This part closes the lower end of a sealed vacuum capacitor and carries RF current from the strap terminal to the fixed electrodes and the can wall.

- The can is a copper tube, 65 mm outside and 63.4 mm inside, standing upright on this part.
- A steel terminal piece passes through on the axis. Its stem is 11.96 mm in diameter. Its head, 18.4 mm in diameter and 2 mm thick, must end flush with the bottom face.
- The electrode cups stack on the upper face, around the same stem, and need it flat.
- Total height: 5 mm at most.
- Outside is air at 1 bar, inside a permanent vacuum below 10⁻⁶ mbar. All joints must stay tight for life.
- Current is 80 A rms at 13.56 MHz; the part may reach 110 °C.
- 2,000 a year.

Permanent vacuum and RF current together point to oxygen-free copper, brazed to its neighbours. The shape is round throughout, so I turn it.

A 63.3 mm spigot enters the can with 0.05 mm a side for the braze. Below it a 1 mm lip, 65 mm in diameter, gives the can a seat, so the two locate themselves in the furnace. The centre has a 12 mm bore for the stem and an 18.5 mm recess, 2 mm deep, which puts the terminal's head flush.

The full thickness is 4 mm. Taken as a simply supported solid disc under 1 bar, it sees 1.24 × 0.101 × (31.7 / 4)² = 8 MPa, which soft copper bears. The steel head brazed into the recess makes up the section there. The bottom edge has a 0.5 mm chamfer, the spigot and recess 0.3 mm.

The model, in CadQuery:

```python
"""Base."""

import cadquery as cq

BRAZE_GAP = 0.1  # on the diameter
EDGE = 0.3
BODY_D = 65
SHELL_T = 0.8
BASE_LIP, BASE_EDGE = 1, 0.5
BASE_T = 4
BASE_SPIGOT = BODY_D - 2 * SHELL_T - BRAZE_GAP
BOSS_D = 18.5
BOSS_T = 2
STEM_D = 12  # bore for the terminal's stem

result = (
    cq.Workplane("XY")
    .circle(BODY_D / 2)
    .extrude(BASE_LIP)
    .faces("<Z")
    .edges()
    .chamfer(BASE_EDGE)
    .faces(">Z")
    .workplane()
    .circle(BASE_SPIGOT / 2)
    .extrude(BASE_T - BASE_LIP)
    .faces(">Z")
    .edges()
    .chamfer(EDGE)
    .faces("<Z")
    .workplane()
    .cboreHole(STEM_D, BOSS_D, BOSS_T)
    .faces("<Z")
    .edges(cq.selectors.RadiusNthSelector(0))
    .chamfer(EDGE)
)
```
